- First reduction wheel of a small servo: driven by the motor pinion, it turns a steel pinion fixed in its middle.
- Datum: the wheel's underside, z up.
- Motor pinion: 10 teeth, module 0.3, 20 degrees, profile shift +0.35, axis 9.0 mm away, teeth from z -0.8 to 1.2. Ratio wanted: 5:1.
- Steel pinion: 10 teeth, module 0.3, shift +0.35, turned down to 3.02 mm across the tips over the lowest 0.8 mm. The wheel must drive it without slip.
- Room: a bush face at z -0.05 below, another wheel at z 1.4 above, and a post 7.9 mm from the axis at one side.
- Load: 6.3 N at the teeth and 43 mN·m at the middle, reversing; up to 4,200 rpm, greased.
- Keep it light. 20,000 a year.

The 5:1 ratio gives 50 teeth, shifted by -0.35 to suit the pinion. The tips reach 15.4 mm across and pass the post by 0.2 mm.

With so little height I make the wheel a plain disc, 0.8 mm thick, which leaves 0.6 mm under the next wheel. The teeth see only about 6.3 / (0.8 x 0.3 x 0.4) = 66 MPa, so 7075-T6 aluminium is strong enough and keeps the fast-turning wheel light.

A smooth press in so thin a disc could slip. The hole is therefore broached: 3.0 mm across, with ten splines that reach in to 2.7 mm and stand in the pinion's tooth gaps. At 43 mN·m they carry about 30 N on 10 x 0.15 x 0.8 = 1.2 mm², or 25 MPa. The 0.02 mm press on the pinion's tips only centres and holds.

The disc is turned and drilled on the bar, broached, then hobbed and nickel plated.

The model, in CadQuery:

```python
"""First wheel."""

import math
import cadquery as cq

STAGES = [(0.3, 10, 50, 0.35, 0.9, 0.03),  # the same ratio and centres as 12 : 60 at module 0.25
          (0.3, 10, 50, 0.35, 0.9, 0.02), (0.4, 14, 31, 0.2, 1, 0.02), (0.4, 14, 41, 0.2, 1, 0.02)]
PRESSURE_ANGLE = 20
PINIONS = [dict(module=m, count=small, shift=x, addendum=a, backlash=j) for m, small, large, x, a, j in STAGES]
WHEELS = [dict(module=m, count=large, shift=-x, addendum=1, backlash=j) for m, small, large, x, a, j in STAGES]
TOOTH_EDGE = 0.1
FIRST_FACE = 0.8
FIRST_BORE = 3.0
FIRST_PILOT = 2.7


def tip_diameter(module, count, shift, addendum, **rest):
    return module * (count + 2 * addendum + 2 * shift)


def half_section(*points):
    """A turned profile from (diameter, z) corners."""
    return cq.Workplane("XZ").polyline([(d / 2, z) for d, z in points]).close()


def tooth_gaps(height, module, count, shift, backlash, **rest):
    """The gaps between involute teeth, extruded to height; a tooth points along +x."""
    angle = math.radians(PRESSURE_ANGLE)
    pitch = module * count / 2
    base, root, top = pitch * math.cos(angle), pitch + (shift - 1.25) * module, pitch + (shift + 1.05) * module
    involute = lambda a: math.tan(a) - a
    half_tooth = (module * (math.pi / 2 + 2 * shift * math.tan(angle)) - backlash) / (2 * pitch) + involute(angle)
    half_gap = lambda r: math.pi / count - half_tooth + involute(math.acos(min(base / r, 1)))
    foot_r = root + 0.2 * module
    start = max(base, foot_r)
    radii = [start + (top - start) * (k / 4) ** 1.5 for k in range(5)]
    flank = [(r * math.cos(half_gap(r)), r * math.sin(half_gap(r))) for r in radii]
    opposite = [(x, -y) for x, y in reversed(flank)]
    foot = (foot_r * math.cos(half_gap(start)), foot_r * math.sin(half_gap(start)))

    outline = (
        cq.Workplane("XY")
        .moveTo(*flank[0])
        .spline(flank[1:], includeCurrent=True)
        .lineTo(top + module, 0)
        .lineTo(*opposite[0])
        .spline(opposite[1:], includeCurrent=True)
    )
    if foot_r < base:
        outline = outline.lineTo(foot[0], -foot[1])
    gap = outline.threePointArc((root, 0), foot).close().extrude(height).val()
    return (
        cq.Workplane("XY")
        .polarArray(0, 180 / count, 360, count)
        .eachpoint(lambda loc: gap.moved(loc))
    )


def meshing(gear, toward, mate, mate_turn):
    """The angle at which a gear meshes with its mate, which lies in the direction toward (degrees) and stands at mate_turn."""
    past = (toward + 180 - mate_turn) * mate["count"] / 360
    return (toward + (past - 0.5) * 360 / gear["count"]) % (360 / gear["count"])


PINION_TURNS = [meshing(PINIONS[k], toward, WHEELS[k], 0) for k, toward in enumerate((0, 180, 0, 0))]


def splined_hole(stage, bore, height):
    """The hole in a wheel that takes the stub of that stage's pinion: the wheel's metal stands in the gaps of its teeth."""
    gaps = tooth_gaps(height, **PINIONS[stage]).rotate((0, 0, 0), (0, 0, 1), PINION_TURNS[stage])
    return cq.Workplane("XY").circle(bore / 2).extrude(height).cut(gaps)


tip = tip_diameter(**WHEELS[0])
wheel = (
    half_section((FIRST_PILOT, 0), (tip, 0), (tip, FIRST_FACE - TOOTH_EDGE), (tip - 2 * TOOTH_EDGE, FIRST_FACE), (FIRST_PILOT, FIRST_FACE))
    .revolve(360, (0, 0, 0), (0, 1, 0))
    .cut(splined_hole(1, FIRST_BORE, FIRST_FACE))
    .cut(tooth_gaps(FIRST_FACE, **WHEELS[0]))
)

result = wheel
```
